The torch holder hangs on an upright stainless rod, 16 mm in diameter. You design what fixes that rod to the slide that carries it, so that its height can be reset with a hex key.

From the rod's axis: the slide's face is a flat plate, 8 thick, 14 behind. Its edge lies 2 to the left, and it reaches 60 to the right. It has two M5 threads, 18 and 31 to the right, at one height. All screws must go in from the front.

Torch and holder weigh 4 kg together. The welding lead can tug with 30 N at 140 mm from the rod and must not turn it. Spatter falls nearby. We build 60 machines a year, with one rod each.

The rod has to be gripped all round without marks, and released with one screw. A split block does this. I mill it from 6061: 60 x 28 x 24, with a reamed 16 mm bore.

It is 28 thick because the rod's axis lies 14 from the plate, so the block's back rests flat on it. Two M5 screws pass through the solid right side into the plate. The left side stands past the plate's edge and is slit 1.5 wide into the bore, free to close.

An M5 pinch screw crosses the slit 15 from the rod's axis. It runs clear through the front half and threads into the rear one. At 3 kN, under half of what the screw can bear, friction of 0.15 holds 2 x 0.15 x 3,000 x 0.008 = 7.2 N m. The lead's tug gives 4.2. The same grip holds 900 N along the rod, against 40 N of weight.

The height of 24 is one and a half rod diameters, which steadies the rod.

The part in CadQuery (millimetres):

```python
"""Rod clamp."""

import cadquery as cq

PLATE_T = 8
LIFT_Y = 400
LIFT_BACK = 26
ROD_Y = 352
ROD_D = 16
ROD_CLAMP_SCREWS = (18, 31)
CLEAR = {3: 3.4, 4: 4.5, 5: 5.5, 6: 6.6, 8: 9, 10: 11, 12: 13.5}

ROD_CLAMP_HALF, ROD_CLAMP_H, PINCH_AT, SLIT = LIFT_Y - LIFT_BACK - PLATE_T - ROD_Y, 24, -15, 1.5

clamp = (
    cq.Workplane("XY")
    .box(60, 2 * ROD_CLAMP_HALF, ROD_CLAMP_H, centered=(False, True, False))
    .translate((-22, 0, 0))
    .edges("|Z")
    .fillet(2)
)

# A through hole, H7.
clamp = clamp.faces(">Z").workplane(origin=(0, 0, 0)).hole(ROD_D)

screws = (
    cq.Workplane("XZ")
    .pushPoints([(x, 14) for x in ROD_CLAMP_SCREWS])
    .circle(CLEAR[5] / 2)
    .extrude(ROD_CLAMP_HALF, both=True)
)
pinch = cq.Workplane("XZ").center(PINCH_AT, ROD_CLAMP_H / 2)
pinch_clearance = pinch.circle(CLEAR[5] / 2).extrude(ROD_CLAMP_HALF)
# A metric thread
pinch_thread = pinch.circle(5 / 2).extrude(-ROD_CLAMP_HALF)
slit = (
    cq.Workplane("XY")
    .box(22, SLIT, ROD_CLAMP_H, centered=(False, True, False))
    .translate((-22, 0, 0))
)

result = clamp.cut(screws).cut(pinch_clearance).cut(pinch_thread).cut(slit)
```
